A long plastic case holds two small lifting drives and is closed at the back by two covers that meet in the middle with a 1 mm gap. The joints of both covers have to be sealed against rain and jets. Datum is the middle of the line between the case's two pivots, which are 384 mm apart. The case's rim is about 2 mm wide. It follows 18.3 mm radii round both pivots, with a straight top, and a square foot 402 mm wide and 20 mm below the line; the covers end 0.2 mm above the foot. Two cross walls, each 2 mm thick, stand 4.5 mm either side of the middle. Screw posts 4.8 mm across, 1 mm above the line at ±20, ±80, ±140 and ±204.8 mm, hold the covers 1.3 mm off the rim. Expect -10 to 60 °C and 10,000 cases a year.

One piece for both covers avoids a joint in the seal just where the covers meet.

The posts leave a 1.3 mm gap, so 2 mm of soft EPDM sponge is squeezed by 35%. The outline follows the rim and ends level with the covers' lower edge. The band is 3.05 mm wide: it covers the rim and reaches inward until it just meets the outermost screw posts, which leave no room for more.

In the middle a solid bar, 13 mm wide, runs from top to foot. It lies over both cross walls with 1 mm to spare on each side and closes the gap between the covers. Each cover presses it onto its own wall, so either one can come off without opening the other drive.

The sheet is self-adhesive and cut on a steel-rule die. The gasket is stuck to the case, because two covers can't share it.

The model, in CadQuery:

```python
"""Rear gasket."""

import cadquery as cq

ROOF = 77
FOAM_T = 2
SPAN = 384
PIVOT_Z = 97
BASE_HALF, BASE_FOOT = 201, ROOF - PIVOT_Z
BASE_R = 18.3
BULKHEAD = 4.5


def rect(x0, x1, y0, y1, height):
    return (
        cq.Workplane("XY")
        .center((x0 + x1) / 2, (y0 + y1) / 2)
        .rect(x1 - x0, y1 - y0)
        .extrude(height)
    )


def base_body(inset, height, sole):
    """The case's outline: round ends over a square foot."""
    foot = rect(inset - BASE_HALF, BASE_HALF - inset, sole, 0, height).edges("|Z").fillet(1)
    return (
        cq.Workplane("XY")
        .slot2D(SPAN + 2 * (BASE_R - inset), 2 * (BASE_R - inset))
        .extrude(height)
        .union(foot)
    )


gasket = (
    base_body(0, FOAM_T, BASE_FOOT + 0.2)
    .cut(base_body(3.05, FOAM_T, BASE_FOOT + 3.25))
    .union(rect(-BULKHEAD - 2, BULKHEAD + 2, BASE_FOOT + 1, BASE_R - 1, FOAM_T))
)

result = gasket
```
